We need a cover for the connector block under a robot's elbow. The seat is flat, 210 x 96 mm; from its centre, M4 threads lie at (±96, ±30), and a window of 150 x 60 mm opens into the casting. The block's flange, 22 x 80 mm and 4 mm high, is centred at x = −36. Two cables leave straight out through the cover: a power cable of 8 mm at (−30, 10), and an encoder cable of 5 mm at (14, −22), which comes sideways from the block 4 mm below the seat and needs a 17 mm bend radius. Their grommets suit 16 mm holes. A bracket that guides the power cable is to be screwed on outside with M4 at (19, 11) and (51, 11). Splashes and chips reach it; 1,500 a year.

A box in ABS, 176 x 88 mm at the rim, 32 mm high and 3 mm thick. The width comes from the block's flange: 80 mm has to go between the walls, and a little under 1 mm is left on each side. Inside it is 29 mm high. The encoder cable has finished its bend about 13 mm above the seat, so it meets its grommet straight.

Both cable holes and both bracket holes, 4.5 mm, go through the roof along the mould's opening direction. The tool needs no slides and nothing is drilled afterwards. The sides have 2° of draft, and the edges are rounded to 10 mm; the roof stays flat under the grommets' lips.

Four ears, 16 mm wide and 5 mm thick, reach out to the threads and stay within the seat. Their 6.5 mm holes hold steel sleeves that take the screws' preload. The gate is at the rim.

The rim has no seal of its own, and the sleeves keep the screws from pressing it down, so on a dry seat splashes would creep in to the live connectors. A 2 mm bead of neutral-cure silicone sealant therefore goes under the rim before the cover is screwed on, unbroken and inside the four screws. A dab of it closes each bracket hole round its screw. Whoever takes the cover off scrapes the old bead away and lays a new one.

The part in FreeCAD (millimetres):

```python
"""Junction cover."""

import math
import FreeCAD as App
import Part
from FreeCAD import Vector

CLEAR = {3: 3.4, 4: 4.5, 5: 5.5, 6: 6.6, 8: 9, 10: 11, 12: 13.5, 16: 18}  # ISO 273
DRAFT = 2  # degrees, on castings and mouldings
COVER_WALL, EAR_WIDTH, EAR_T = 3, 16, 5
SLEEVES = {4: (6, 9), 5: (7, 11), 6: (8, 13)}
SLEEVE_PLAY = 0.5
Z = Vector(0, 0, 1)


def corners(width, height, x=0, y=0):
    return tuple((x + i * width / 2, y + j * height / 2) for i, j in ((1, 1), (-1, 1), (-1, -1), (1, -1)))


JUNCTION_COVER = (176, 88)
JUNCTION_HEIGHT = 32
JUNCTION_SCREWS = corners(192, 60)
JUNCTION_PORTS = ((-30, 10), (14, -22))
BRACKET_SCREWS = ((19, 11), (51, 11))


def boxed(size, height, radius, wall=0):
    """A drafted block on z = 0, with rounded edges. With wall: the room inside it."""
    lean = math.tan(math.radians(DRAFT))
    inset = wall / math.cos(math.radians(DRAFT))
    sections = []
    for z in (-1 if wall else 0, height - wall):
        inward = 2 * (inset + lean * z)
        points = [Vector(x, y, z) for x, y in corners(size[0] - inward, size[1] - inward)]
        sections.append(Part.makePolygon(points + points[:1]))
    block = Part.makeLoft(sections, True, True)
    return block.makeFillet(radius - wall, [e for e in block.Edges if e.CenterOfMass.z > 0.01])


def slot(reach, radius, z):
    """The outline of a slot that runs from the origin along x."""
    a, b = Vector(0, -radius, z), Vector(reach, -radius, z)
    c, d = Vector(reach, radius, z), Vector(0, radius, z)
    return Part.Wire([
        Part.LineSegment(a, b).toShape(),
        Part.Arc(b, Vector(reach + radius, 0, z), c).toShape(),
        Part.LineSegment(c, d).toShape(),
        Part.Arc(d, Vector(-radius, 0, z), a).toShape(),
    ])


def ears(points, reach=18):
    """Screw ears on the rim, each tied back toward the cover's middle."""
    x0, y0 = (sum(p[i] for p in points) / len(points) for i in (0, 1))
    top_radius = EAR_WIDTH / 2 - EAR_T * math.tan(math.radians(DRAFT))
    tabs = []
    for x, y in points:
        tab = Part.makeLoft([slot(reach, EAR_WIDTH / 2, 0), slot(reach, top_radius, EAR_T)], True, True)
        angle = math.degrees(math.atan2(y0 - y, x0 - x))
        tab.Placement = App.Placement(Vector(x, y, 0), App.Rotation(Z, angle))
        tabs.append(tab)
    return tabs


def pins(diameter, at, low=-1, high=EAR_T + 1):
    return [Part.makeCylinder(diameter / 2, high - low, Vector(x, y, low)) for x, y in at]


def sleeve_holes(screw, at):
    return pins(SLEEVES[screw][0] + SLEEVE_PLAY, at)


PORT_D = 16

# Over the connector block; the power and encoder cables leave through its roof. The rim lies on the seat at z = 0,
# in a bead of silicone sealant, and z points out of the casting, which is forward and down when the forearm is level.
outer = boxed(JUNCTION_COVER, JUNCTION_HEIGHT, 10).multiFuse(ears(JUNCTION_SCREWS, 10)).removeSplitter()
room = boxed(JUNCTION_COVER, JUNCTION_HEIGHT, 10, COVER_WALL)
ports = pins(PORT_D, JUNCTION_PORTS, 10, 40) + pins(CLEAR[4], BRACKET_SCREWS, 10, 40)

cover = outer.cut(room)
for opening in sleeve_holes(4, JUNCTION_SCREWS) + ports:
    cover = cover.cut(opening)

result = cover.removeSplitter()
Part.show(result)
```
